- One of two side plates that carry a clamping head in front of a swinging arm.
- Datum: the arm's shaft, arm shut; x forward, z up, y outward from the mid-plane.
- Arm post: front face at x 43, y 28 to 45, top at z 150. M6 screws come forward at z 126 (y 39, 15 mm reach) and z 110 (y 38.5, 16.5 mm reach). A 6 mm dowel at z 142, y 39 goes 10 mm deep and stays in this part.
- Cross plate: its edge lies at y 33, x 138 to 156, z 110 to 166. On x 147 it has M5 threads at z 131 and 146, and 5 mm dowels at z 161 (12 mm out) and z 117 (8 mm out).
- Load on this plate: 400 N upward at x 251.
- It swings at 90°/s in a weld shop. 100 a year.

This plate is swung at every cycle, so it should be light, and the stress allows aluminium. At the arm's face 400 N × 208 mm = 83 N m acts on a section 12 x 48 mm. With the three holes taken off, that is 21 MPa. I mill it from 6061-T6 and paint it.

The load tries to open the joint at its lower edge. The two M6 threads therefore lie at mid-height and below it, and carry about 0.9 and 1.5 kN. They are 18.5 mm deep, because aluminium needs long threads.

At the cross plate 42 N m remains. Two dowels 44 mm apart take it as 950 N each, and the screws need not hold by friction. The upper dowel has a round hole. The lower one lies in a slot that is long only in z, so it still resists that force. The slot is 9 mm deep and leaves the outside closed.

The M5 heads are sunk 5.5 mm. Large 40 mm radii blend the 48 mm end into the 56 mm end.

The model, in CadQuery:

```python
"""Far cheek."""

import math
import cadquery as cq

PITCH = {3: 0.5, 4: 0.7, 5: 0.8, 6: 1, 8: 1.25, 10: 1.5, 12: 1.75}  # ISO coarse threads
CORE = {3: 2.5, 4: 3.3, 5: 4.2, 6: 5, 8: 6.8, 10: 8.5, 12: 10.2}  # tap drills
CLEAR = {3: 3.4, 4: 4.5, 5: 5.5, 6: 6.6, 8: 9, 10: 11, 12: 13.5}
SINK = {3: 6, 4: 8, 5: 10, 6: 11, 8: 14}  # counterbores
DRILL_POINT = 140
TIGHT = 0.02
DOWEL_SLIDE = 1  # a pair's second dowel lies in a slot that is so much longer, and only clocks the piece
POST_OUT = 45
POST_FRONT = 43
POST_TOP = 150
CHEEK_IN, CHEEK_LOW = 33, 102
CHEEK_SCREW_SUNK, CHEEK_SCREW, CHEEK_DOWEL = 110, 126, 142
CHEEK_Y = (CHEEK_IN + POST_OUT) / 2
CROSS_T, CROSS_LOW, CROSS_TOP = 18, 110, 166
CROSS_SCREWS, CROSS_DOWEL = (131, 146), 161
BLIND_DOWEL = 117
DOWEL_IN_CHEEK = 9
UPPER_X = 188
UNIT_NEAR = 32


def tan(degrees):
    return math.tan(math.radians(degrees))


def drill(y, z, d, depth):
    """A blind hole in the front face that ends in the drill's point."""
    return (
        cq.Workplane("XY", origin=(POST_FRONT, y, z))
        .polyline([(0, 0), (0, d / 2), (depth, d / 2), (depth + d / 2 / tan(DRILL_POINT / 2), 0)])
        .close()
        .revolve(360, (0, 0), (1, 0))
    )


CROSS_FACE = UPPER_X - UNIT_NEAR
CROSS_MID = CROSS_FACE - CROSS_T / 2

thick = POST_OUT - CHEEK_IN
part = (
    cq.Workplane("XZ", origin=(0, CHEEK_IN, 0))
    .polyline([(POST_FRONT, CHEEK_LOW), (102, CHEEK_LOW), (143, CROSS_LOW), (CROSS_FACE, CROSS_LOW),
               (CROSS_FACE, CROSS_TOP), (140, CROSS_TOP), (58, POST_TOP), (POST_FRONT, POST_TOP)])
    .close()
    .extrude(-thick)
    .edges("|Y")
    .edges("not(<X or >X)")
    .fillet(40)
)

# A blind thread is drilled some pitches deeper
screws = [(CHEEK_Y, CHEEK_SCREW), (CHEEK_Y - 0.5, CHEEK_SCREW_SUNK)]
front = cq.Workplane("YZ", origin=(POST_FRONT, 0, 0))
part = part.cut(front.pushPoints(screws).circle(6 / 2).extrude(18.5))
for y, z in screws:
    part = part.cut(drill(y, z, CORE[6], 18.5 + 3 * PITCH[6]))
part = part.cut(drill(CHEEK_Y, CHEEK_DOWEL, 6 - TIGHT, 12))

outside = cq.Workplane("ZX", origin=(CROSS_MID, POST_OUT, 0))
part = (
    part.copyWorkplane(outside)
    .pushPoints([(z, 0) for z in CROSS_SCREWS])
    .cboreHole(CLEAR[5], SINK[5], 5.5)
)
part = part.copyWorkplane(outside).pushPoints([(CROSS_DOWEL, 0)]).hole(5)

# As wide as its dowel, and longer in the line of the pair
slot = (
    cq.Workplane("ZX", origin=(CROSS_MID, CHEEK_IN, BLIND_DOWEL))
    .slot2D(5 + DOWEL_SLIDE, 5)
    .extrude(DOWEL_IN_CHEEK)
)
result = part.cut(slot)
```
